- Closes the rear of a patrol robot's steel frame and carries everything at the tail; 100 a year, outdoors.
- Positions are from the centre line, then height above ground; left and right as seen from behind.
- Frame channel ends on its front face: 136 wide, 88 to 204 high.
- Bumper posts, 16 diameter, M8: ±118, 100. A wall hit puts about 3.5 kN on each; two gussets back each post.
- Tail shell, M5: ±140, 350 and ±168, 130. Hatch magnets, M5: ±50, 322.
- Two 22 mm panel units: ±22, 322. A 14 mm socket: 36 left, 291. Cable grommet, 40 hole: 0, 284.
- Sensor barrels, 34 diameter: ±148, 197. They sit in the tail shell and end 33 behind the rear face; the sensors in them end 27 behind it.
- Charging block, M3: ±43, 207. Control unit, M3: 114 right, 233 and 327.
- 8 mm suspension pins withdraw at ±36, 234 and 266.
- Side panels: vertical M5 at ±195, 25 ahead of the rear face, seat 279 high.
- Roof deck: sideways M5 at 368, 17 ahead, seats at ±165.

Nearly everything here lies in one plane, so I make it a single 3 mm S355 sheet, laser cut and welded to the frame channel. The two fixings that don't face backwards get bent pieces of the same sheet. Tabs 36 mm wide fold forward for the side panels, with their undersides at 279. Ears fold forward at ±165 for the deck.

M5 points take clinch nuts in 6.4 mm holes, because 3 mm of steel gives M5 under four turns of thread. The lightly loaded M3 points are tapped straight into the sheet. The bumper posts get 9 mm holes for M8. Their 3.5 kN goes into the gussets close above and below, so the plate doesn't have to bend to carry it.

Nothing passes through the two 40 mm holes in line with the sensors: these end 27 mm behind the plate, and their leads turn down in that gap. The holes aren't needed, and can be left out. Four 10 mm ports let the 8 mm suspension pins out through the welded plate. The charging block reaches up to 238 and covers the lower two, so it comes off before those pins do. The upper edge drops to 350 between the two shoulders that carry the ears.

CAD program (FreeCAD, mm):

```python
"""Rear plate. X is forward, Y to the robot's left, Z up from the ground; the rear face lies at x = -313."""

import FreeCAD as App
import Part
from FreeCAD import Vector
from math import cos, hypot, radians, sqrt, tan

WALL = 3
LAP_GAP = 0.1
HALF_WIDTH, WIDEST_X, SIDE_BOW = 258, -50, 5200
BELT_Z, BELT_PEAK_X, BELT_BOW = 243, -70, 5500
UPPER_LEAN, LOWER_LEAN = 12, 7.5
SKIN_TOP = 470
BELT_RING = (-366, -357, 212, -340, 308, 358, 168, 375)  # the sides end a little early, to come off their form
TOP_RING = (-312, -304, 166, -293, 307, 335, 128, 348)
TAIL_HATCH_Z = 322
SONAR_Y = 148
SONAR_Z = 197
BUMPER_Z = 100
POST_Y = 118
CONTACT_Z = (186, 228)
DECK_SCREW = (-296, 218, 368)
TAIL_SEATS = [(-326, 140, 350), (-341, 168, 130)]
HATCH_MAGNET_Y = 50
SHEET = 3
BELLY_Z = 88
END_X = 310
TAB_Z = 282
TAB_Y = 172
LUG_X = 292
LUG_REACH = 40
REAR_PLATE_Y = 208
REAR_PLATE_TOP = 384
EAR_Y = 165
ARM_Y = 36
LOWER_Z = 234
UPPER_Z = 266
PIN_PORT = 10
PLUG_D = 14
TUB_SCREWS = [(-47, -10), (47, -10)]
NODE_AT = (104, 280)
REAR_PORT_Z = 284
SERVICE = [(-22, TAIL_HATCH_Z), (22, TAIL_HATCH_Z)]
RELEASE_AT = (-36, 291)
CLEAR = {3: 3.4, 4: 4.5, 5: 5.5, 6: 6.6, 8: 9}
PANEL_HOLE = 22.5
CLINCH_HOLE = {4: 5.4, 5: 6.4}
TRUNK_PORT_D = 40
LUG_T = 2
BLOCK_SCREW_Y = 43


def tand(angle):
    return tan(radians(angle))


def both_sides(half):
    """A closed outline from the points of its right half."""
    return [*half, *[(-u, v) for u, v in reversed(half) if u]]


def inset_corner(a, b, c, by):
    """The corner b of an anticlockwise polygon, moved in level so that both its edges shift by that much."""
    n, m = (Vector(p.y - q.y, q.x - p.x, 0).normalize() for p, q in ((a, b), (b, c)))
    return b + (n + m) * (by / (1 + n.dot(m)))


def bent(foot, corner, tip, t=SHEET):
    """The section of a sheet with one square bend: the points run along its outer face."""
    u, v = (foot - corner).normalize(), (tip - corner).normalize()
    centre = corner + (u + v) * (2 * t)
    middle = (u + v) * (t / sqrt(2))
    outer = [corner + u * (2 * t), centre - middle * 2, corner + v * (2 * t)]
    inner = [corner + v * (2 * t) + u * t, centre - middle, corner + u * (2 * t) + v * t]
    curves = [
        Part.LineSegment(foot, outer[0]),
        Part.Arc(*outer),
        Part.LineSegment(outer[2], tip),
        Part.LineSegment(tip, tip + u * t),
        Part.LineSegment(tip + u * t, inner[0]),
        Part.Arc(*inner),
        Part.LineSegment(inner[2], foot + v * t),
        Part.LineSegment(foot + v * t, foot),
    ]
    return Part.Face(Part.Wire([curve.toShape() for curve in curves]))


def belt_z(x):
    return BELT_Z - (x - BELT_PEAK_X) ** 2 / BELT_BOW


def side_y(x, z):
    rise = z - belt_z(x)
    return HALF_WIDTH - (x - WIDEST_X) ** 2 / SIDE_BOW - abs(rise) * tand(UPPER_LEAN if rise > 0 else LOWER_LEAN)


def side_curve(ring, inset, z=None):
    """The left side of one ring, moved in; without z it follows the belt line."""
    tail_corner_x, tail_y, rear_x, front_x, nose_corner_x, nose_y = ring[1:7]
    front, middle, rear = (Vector(x, side_y(x, z or belt_z(x)), z or belt_z(x)) for x in (front_x, (front_x + rear_x) / 2, rear_x))
    middle = middle * 2 - (front + rear) * 0.5
    nose, tail = Vector(nose_corner_x, nose_y, 0), Vector(tail_corner_x, tail_y, 0)
    # the side moves further than the ends, because it leans
    lean_inset = inset / cos(radians(UPPER_LEAN))
    curve = Part.BezierCurve()
    curve.setPoles([
        inset_corner(nose, front, middle, lean_inset),
        inset_corner(front, middle, rear, lean_inset),
        inset_corner(middle, rear, tail, inset),
    ])
    return curve


def lug_screw():
    """The screw of the left rear lug, which is bonded inside the left side and hangs under its tab."""
    inset = WALL + LAP_GAP
    skin = side_curve(BELT_RING, inset).makeRuledSurface(side_curve(TOP_RING, inset, SKIN_TOP))
    x, z = -LUG_X, TAB_Z - SHEET - LUG_T - 14
    hit = Part.LineSegment(Vector(x, 400, z), Vector(x, 0, z)).intersectCS(skin)[0][0]
    touch = Vector(hit.X, hit.Y, hit.Z)
    normal = skin.normal(*skin.parameter(touch))
    if normal.y < 0:
        normal = normal * -1
    outward = Vector(normal.x, normal.y, 0).normalize()
    point = touch - outward * (14 * normal.z / hypot(normal.x, normal.y) + LUG_REACH)
    return point.x, point.y


CONTACT_MID = sum(CONTACT_Z) / 2
REAR_X = -END_X - SHEET

# the control unit stands on end, with its main socket toward the plate's middle
node_holes = [(NODE_AT[0] - v, NODE_AT[1] + u) for u, v in TUB_SCREWS]

PLATE_NUTS = both_sides([*[seat[1:] for seat in TAIL_SEATS], (HATCH_MAGNET_Y, TAIL_HATCH_Z)])
PLATE_THREADS = [*both_sides([(BLOCK_SCREW_Y, CONTACT_MID)]), *node_holes]

half = [(170, BELLY_Z), (REAR_PLATE_Y - 12, 120), (REAR_PLATE_Y, 200), (REAR_PLATE_Y, TAB_Z - 14), (EAR_Y - 11, TAB_Z - 14), (EAR_Y - 11, REAR_PLATE_TOP), (80, REAR_PLATE_TOP), (60, 350)]
points = [Vector(REAR_X, y, z) for y, z in both_sides(half)]
plate = Part.Face(Part.makePolygon([*points, points[0]])).extrude(Vector(SHEET, 0, 0))

flanges = []
holes = []
lug_x, lug_y = lug_screw()
for side in (1, -1):
    # a tab for each side's lug
    y = side * TAB_Y
    tab = bent(Vector(REAR_X, y, TAB_Z - 20), Vector(REAR_X, y, TAB_Z), Vector(-LUG_X + 16, y, TAB_Z))
    flanges.append(tab.extrude(Vector(0, side * (REAR_PLATE_Y - TAB_Y), 0)))
    holes.append(Part.makeCylinder(CLINCH_HOLE[5] / 2, SHEET, Vector(lug_x, side * lug_y, TAB_Z), Vector(0, 0, -1)))

    # ears for the deck's screws
    z = DECK_SCREW[2] - 10
    ear = bent(Vector(REAR_X, side * (EAR_Y - 20), z), Vector(REAR_X, side * EAR_Y, z), Vector(DECK_SCREW[0] + 13, side * EAR_Y, z))
    flanges.append(ear.extrude(Vector(0, 0, REAR_PLATE_TOP - z)))
    holes.append(Part.makeCylinder(CLINCH_HOLE[5] / 2, SHEET, Vector(DECK_SCREW[0], side * EAR_Y, DECK_SCREW[2]), Vector(0, -side, 0)))

# holes in the plate, as seen from behind: across to the robot's right, and up
bores = [
    (SERVICE, PANEL_HOLE),
    ([RELEASE_AT], PLUG_D + 0.4),
    ([(0, REAR_PORT_Z)], TRUNK_PORT_D),
    (both_sides([(ARM_Y, LOWER_Z), (ARM_Y, UPPER_Z)]), PIN_PORT),
    (PLATE_NUTS, CLINCH_HOLE[5]),
    (PLATE_THREADS, 3),
    (both_sides([(POST_Y, BUMPER_Z)]), CLEAR[8]),
    (both_sides([(SONAR_Y, SONAR_Z)]), 40),
]
for places, d in bores:
    for u, v in places:
        holes.append(Part.makeCylinder(d / 2, SHEET, Vector(REAR_X, -u, v), Vector(1, 0, 0)))

sheet = plate.multiFuse(flanges).removeSplitter()
result = sheet.cut(holes).removeSplitter()
Part.show(result)
```
